A drone's landing leg is a carbon tube, 18 mm outside and 14 mm inside, cut square. Its upper end needs a thread on the axis so that a screw can pull the leg against the floor of its socket.

Take the tube's end face as datum. An M4 screw enters from outside and reaches 11 mm past that face. Nothing may stand proud of it, because the tube itself must seat on the floor. Allow for 2 kN of screw pull, and for repeated leg changes. The tube's bore is open for its whole length, and the joint sees rain and frost. Annual need: 160.

The tube is hollow where the thread has to be, so a metal plug is bonded inside. I turn it from 6061-T6 bar, then face and tap it in a collet.

The diameter is 13.8 mm, which leaves 0.1 mm of adhesive all round in the 14 mm bore. At 25 mm long it has about 1,080 mm² of bond, so 2 kN puts 1.9 MPa on the glue. The thread is 13 mm deep for a screw that reaches 11 mm. The core hole runs three pitches further and still leaves almost 10 mm solid, so adhesive cannot enter the thread from below. A 0.5 mm chamfer on the inner end helps it into the tube. The outer end is flat, to sit flush.

Bare aluminium inside carbon would not stand up to the rain. Plain adhesive does nothing to keep its 0.1 mm even, so the two could touch; the wet aluminium then corrodes and lifts the bond that holds the leg. So I have the plug anodised all over once it is tapped, 10 µm thick and left unsealed, which the adhesive grips better. The adhesive carries 0.05 mm glass beads, which keep the plug off the bore. The coating grows 5 µm on each flank of the thread and takes 0.02 mm off its pitch diameter; an ordinary 6g screw has 0.022 mm to spare there.

The part in OpenSCAD (millimetres):

```openscad
// Leg plug. Bonded into the leg's upper end

$fn = 96;

LEG_D = 18;
LEG_WALL = 2;
LEG_PLUG = [LEG_D - 2 * LEG_WALL - 0.2, 25]; // anodised; 0.1 all round for adhesive with 0.05 glass beads
LEG_PLUG_THREAD = 13;
PITCH = 0.7; // M4
LEAD_IN = 0.5;
eps = 0.01;

// A hole down from the origin.
module drill(d, depth) {
    translate([0, 0, -depth])
        cylinder(d = d, h = depth + eps);
}

// A blind tapped hole, with the core drilled three pitches further.
module tap(m, pitch, depth) {
    drill(m, depth);
    drill(m - pitch, depth + 3 * pitch);
}

r = LEG_PLUG[0] / 2;
length = LEG_PLUG[1];

difference() {
    rotate_extrude()
        polygon([
            [0, 0],
            [r, 0],
            [r, LEAD_IN - length],
            [r - LEAD_IN, -length],
            [0, -length]
        ]);
    tap(4, PITCH, LEG_PLUG_THREAD);
}
```
